A gripper bracket bolts onto the rotary feed-through at the end of a robot arm. Both have a round recess in the joint face, and this part lines the two up.

- Recess in the feed-through: 25 mm diameter, 5 mm deep.
- Recess in the bracket: 25 mm diameter, 4 mm deep, on the same axis.
- The two faces must close fully on each other.
- Four screws and a dowel carry the load and fix the angle; this part only centres.
- It should go in and out by hand when the bracket is changed, in a dry workshop.
- Needed: 120 a year.

A short turned ring does this. The outside is 24.98 mm, which leaves 0.02 mm in a 25 mm recess: close enough to centre, loose enough to fit by hand.

The recesses are 9 mm deep together. The ring is 8 mm long, with 4.5 mm on the feed-through's side and 3.5 mm on the bracket's, so 0.5 mm stays free at each end. If it filled the depth, it could hold the faces apart.

Both outer edges have a 0.6 mm lead-in, because the bracket is offered up by hand. The bore is 14 mm. C45 resists dents from repeated fitting better than aluminium would, and blackening is enough protection in a dry shop without building up the fit.

The part in CadQuery (millimetres):

```python
"""Centring ring."""

import cadquery as cq

LEAD = 0.6  # lead-in of bores and spigots
TOOL_PILOT = 25


def centring_ring_profile():
    r = TOOL_PILOT / 2 - 0.01
    return [(7, -4.5), (r - LEAD, -4.5), (r, LEAD - 4.5), (r, 3.5 - LEAD), (r - LEAD, 3.5), (7, 3.5)]


result = (
    cq.Workplane("XZ")
    .polyline(centring_ring_profile())
    .close()
    .revolve(360, (0, 0, 0), (0, 1, 0))
)
```
